A photoelectric sensor on the moving head of a screwdriving robot looks straight down to see whether work is present. Design the piece that holds it behind the upright head plate. The sensor has an M12 x 1 stud, 19 mm long, pointing up from a body 28 mm across; its shoulder should sit 7 mm below the line of two M4 threads in the plate, which are 11 mm either side of the sensor's centreline. The plate is 10 mm thick. Sensor and lead weigh under 100 g and are shaken at about 11 m/s². One goes on each machine, 60 a year, used indoors.

The sensor's body has a 14 mm radius, so its axis must be more than 14 mm behind the plate. I set it at 16 mm, which leaves 2 mm of air.

The load is about 1 N, so the part can be a simple block of 6061, milled and anodised: 34 mm wide, 28 mm deep and 14 mm high. A bent bracket would need a separate nut for the sensor. Here the M12 x 1 thread is cut through the full 14 mm. The stud screws in until its shoulder meets the underside, which puts it 7 mm below the screw line, and 5 mm of stud stands out on top.

Two M4 screws pass through the whole depth beside the thread, leaving 2.7 mm of wall, and their heads are sunk in the rear face. Long screws also let a key come in straight from behind, clear of the sensor.

The part in FreeCAD (millimetres):

```python
"""Sensor holder."""

import FreeCAD as App
import Part
from FreeCAD import Vector

SENSOR_SCREWS = 22
CLEARANCE = {3: 3.4, 4: 4.5, 5: 5.5, 6: 6.6, 8: 9}
COUNTERBORE = {3: 6.2, 4: 7.8, 5: 9.5, 6: 11, 8: 14}
HEAD_SUNK = 0.4
WAYS = {"+X": (1, 0, 0), "-X": (-1, 0, 0), "+Y": (0, 1, 0), "-Y": (0, -1, 0), "+Z": (0, 0, 1), "-Z": (0, 0, -1)}


def corners(a, b, at=(0, 0)):
    """The corners of an a x b pattern; two points if a or b is 0."""
    return sorted({(at[0] + i * a / 2, at[1] + j * b / 2) for i in (-1, 1) for j in (-1, 1)})


def both(size):
    return -size / 2, size / 2


def spots(way, level, points=((0, 0),)):
    """Places on the face that looks along way, at that level; points are the other two coordinates, in x, y, z order."""
    k = "XYZ".index(way[1])
    return [(Vector(*p[:k], level, *p[k:]), Vector(*WAYS[way])) for p in points]


def block(x, y, z):
    return Part.makeBox(x[1] - x[0], y[1] - y[0], z[1] - z[0], Vector(x[0], y[0], z[0]))


def bore(shape, places, d, depth):
    return shape.cut([Part.makeCylinder(d / 2, depth, point, -out) for point, out in places])


def counterbore(shape, places, m, through, depth=None):
    shape = bore(shape, places, CLEARANCE[m], through)
    return bore(shape, places, COUNTERBORE[m], depth or m + HEAD_SUNK)


holder = block(both(34), (0, 28), both(14))
holder = bore(holder, spots("+Z", 7, [(0, 16)]), 12, 14)  # M12 x 1
holder = counterbore(holder, spots("+Y", 28, corners(SENSOR_SCREWS, 0)), 4, 28)

result = holder.removeSplitter()
Part.show(result)
```
